A mechanic lowers the jack by twisting its handle, which turns a valve stem through a universal joint. Please design the joint's fork; each joint has two, one on the handle and one on the stem, so 4,000 a year.

Distances are from the joint's centre. There a block 12 mm square and 8 mm high holds four 4 mm pins that reach out to 10 mm. The joint bends by up to 35°. The stem's socket is 8 mm square and 12 mm deep; it begins at 29 mm and comes 2 mm closer as the valve opens. The handle's socket, also 8 mm square, begins at 27 mm and is 16 mm deep. A 2.5 mm spring pin at 33.5 mm keeps the fork in the stem.

The upper fork turns in a 20.5 mm bore. Allow 10 N·m of twist. It runs slowly, with a little oil.

One shape serves both ends; the handle's fork simply leaves its cross hole empty. I machine it from 20 mm C45 bar: face a slug, mill ears and square, drill the ears in line and blacken it.

The gap between the ears is 12.3 mm, for a 12 mm block. The ears are 9 mm wide and end 4.5 mm past the pin's centre. Bent by 35°, the other fork's ear reaches 10 sin 35° + 4.5 cos 35° = 9.4 mm into the throat, which is 11 mm deep. The holes are 4.1 mm, so the pins turn in the ears.

The round body ends at 26 mm, which leaves 1 mm to the handle's socket, and to the stem's when the valve is fully open.

The square is 7.8 mm with 1 mm corner radii and 12 mm long, so at least 9 mm engage. 10 N·m twists its plain section to about 100 MPa; the cross hole raises that locally.

The part in OpenSCAD (millimetres):

```openscad
// Joint fork.

$fn = 96;

PLAY = 0.1;  // widens the holes that the pins turn in, and comes off each face of the square
CAP_PIN = 2.5;
JOINT_D = 20;
JOINT_L = 26;
JOINT_EAR = 9;
JOINT_TIP = 4.5;
JOINT_THROAT = 11;
JOINT_GAP = 12.3;
SQUARE = 8;
SQUARE_L = 12;
SQUARE_R = 1;
DOWEL_D = 4;
STEM_PIN_AT = 33.5;

eps = 0.01;

module ears() {
    difference() {
        translate([0, 0, -JOINT_TIP])
            cylinder(d = JOINT_D, h = JOINT_TIP + JOINT_L);

        // gap between the ears
        cube([JOINT_D, JOINT_GAP, 2 * JOINT_THROAT], center = true);

        // flat sides of the ears
        for (side = [-1, 1])
            translate([side * (JOINT_EAR + JOINT_D) / 2, 0, 0])
                cube([JOINT_D, 2 * JOINT_D, 2 * JOINT_THROAT], center = true);
    }
}

module stem() {
    translate([0, 0, JOINT_L - eps])
        linear_extrude(SQUARE_L + eps)
            offset(r = SQUARE_R)
                square(SQUARE - 2 * PLAY - 2 * SQUARE_R, center = true);
}

module dowel_hole() {
    rotate([90, 0, 0])
        cylinder(d = DOWEL_D + PLAY, h = 2 * JOINT_D, center = true);
}

module stem_pin_hole() {
    translate([0, 0, STEM_PIN_AT])
        rotate([0, 90, 0])
            cylinder(d = CAP_PIN, h = 2 * SQUARE, center = true);
}

module fork() {
    difference() {
        union() {
            ears();
            stem();
        }
        dowel_hole();
        stem_pin_hole();
    }
}

fork();
```
